This is the fixed body of a screwdriver-operated door latch; 4,000 a year for this box, and other sizes will use it too.

Datum: the door's outer face, on the latch axis. The door is 1.5 mm thick, with a 22.5 mm hole that has two flats 20.1 mm apart. A rubber ring, 24 x 28 x 1.5 mm, seals against the outer face and wants 20 to 25% squeeze, no more. A stock M22 x 1.5 nut, 5 mm thick, pulls up from behind.

Inside turns a rotor: head 15.9 mm in diameter and 7 mm long, carrying an O-ring; then a 0.9 mm collar inside a 15.6 mm wave washer; then an 11.4 mm shank. It carries a cam whose front face is 24.5 mm behind the datum and needs 0.4 mm of end float. A lug on the cam, 4 mm in diameter and 2 mm high, sits 9 mm from the axis. Seen from the front, the hole's flats lie above and below the axis; the lug points right when latched and turns up to open. Stop it after exactly 90 degrees, against 3.5 N m. The front gets hosed.

Bezel, keyed barrel, thread and stops in one piece call for die casting, and sharing between box sizes pays for the die. Zinc fills the thread well. The two bores are then machined in one chucking, so that they stay in line.

The bezel is 28 mm across and 4.5 mm high. Under it, a 24 mm shoulder 1.15 mm high lands on the door. However hard the nut is pulled, the 1.5 mm ring is squeezed 23%.

The barrel is 22 mm with flats 19.9 mm apart, so the door's hole keeps it from turning. It ends in a plain 19.7 mm nose that leads the nut on. Its end stops 0.4 mm short of the cam.

The bores are 16 and 11.5 mm, 0.1 mm over the rotor. A quarter of the barrel's end is recessed 2.3 mm. Its flanks stand 2 mm off the axis, the lug's own radius, so the lug stops exactly 90 degrees apart. At 9 mm, 3.5 N m puts 390 N on a flank.

CAD program (CadQuery, mm):

```python
"""Latch housing.

The origin is on the latch axis at the back of the bezel, 1.15 mm in front of the door's outer face.
z points out of the door; seen from the front, x points right and y up.
"""

from math import radians, tan
import cadquery as cq

SHEET = 1.5
RIM_Y = 23  # from the door's outer face to the box's rim, which the cam grips from behind
BEZEL_D, BEZEL_TOP_D, BEZEL_H, BEZEL_RIM, BEZEL_BLEND = 28, 22, 4.5, 1.8, 2
HEAD_BORE = 16
HEAD_L = 7
BREAK = 0.4
BARREL_D = 22
BARREL_FLATS = 19.9
NOSE_D, NOSE_L = 19.7, 2.5  # plain end of the barrel, under the thread's root
SEAL_FITTED = 1.15
SHOULDER_D = 24
SHANK_BORE = 11.5
DRAFT = 2
WAVE_H = 0.9
END_FLOAT = 0.4  # between barrel and cam while the door is latched
STOP_D = 4
RECESS = 2.3
GRIP = SEAL_FITTED + RIM_Y + SHEET  # from the back of the bezel to the cam's front face
BARREL_L = GRIP - END_FLOAT
HEAD_Z = BEZEL_H - HEAD_L
FLOOR_Z = HEAD_Z - WAVE_H


def double_d(diameter, flats):
    return cq.Sketch().circle(diameter / 2).rect(2 * diameter, flats, mode="i")


def stop_recess():
    """A quarter of the barrel's end; its flanks stop the cam's lug."""
    return (
        cq.Workplane("XY", origin=(-STOP_D / 2, -STOP_D / 2, -BARREL_L))
        .box(BARREL_D, BARREL_D, RECESS, centered=False)
    )


recess = stop_recess()
housing = (
    cq.Workplane("XZ")
    .polyline([
        (0, 0),
        (BEZEL_D / 2, 0),
        (BEZEL_D / 2 - BEZEL_RIM * tan(radians(DRAFT)), BEZEL_RIM),
        (BEZEL_TOP_D / 2, BEZEL_H),
        (0, BEZEL_H),
    ])
    .close()
    .revolve(360, (0, 0, 0), (0, 1, 0))
    .edges("%CIRCLE").edges("not <Z").fillet(BEZEL_BLEND)
)

# lands on the door, so that the nut can't crush the seal
housing = housing.union(cq.Workplane("XY").circle(SHOULDER_D / 2).extrude(-SEAL_FITTED))
housing = (
    housing.faces("|Z").faces("<Z[1]")
    .edges(cq.selectors.RadiusNthSelector(0))
    .fillet(BREAK)
)

# threaded barrel; its flats key it in the door
barrel = (
    cq.Workplane("XY")
    .placeSketch(double_d(BARREL_D, BARREL_FLATS))
    .extrude(NOSE_L - BARREL_L)
)
# the nose leads the nut on
nose = cq.Solid.makeCone(
    NOSE_D / 2,
    NOSE_D / 2 - NOSE_L * tan(radians(DRAFT)),
    NOSE_L,
    pnt=cq.Vector(0, 0, NOSE_L - BARREL_L),
    dir=cq.Vector(0, 0, -1),
)
housing = housing.union(barrel).union(cq.Workplane(obj=nose))

housing = (
    housing.faces(">Z").workplane(origin=(0, 0, BEZEL_H))
    .cboreHole(SHANK_BORE, HEAD_BORE, BEZEL_H - FLOOR_Z)
)
housing = (
    housing.faces(">Z")
    .edges(cq.selectors.RadiusNthSelector(0))
    .chamfer(BREAK)
)

result = housing.cut(recess)
```
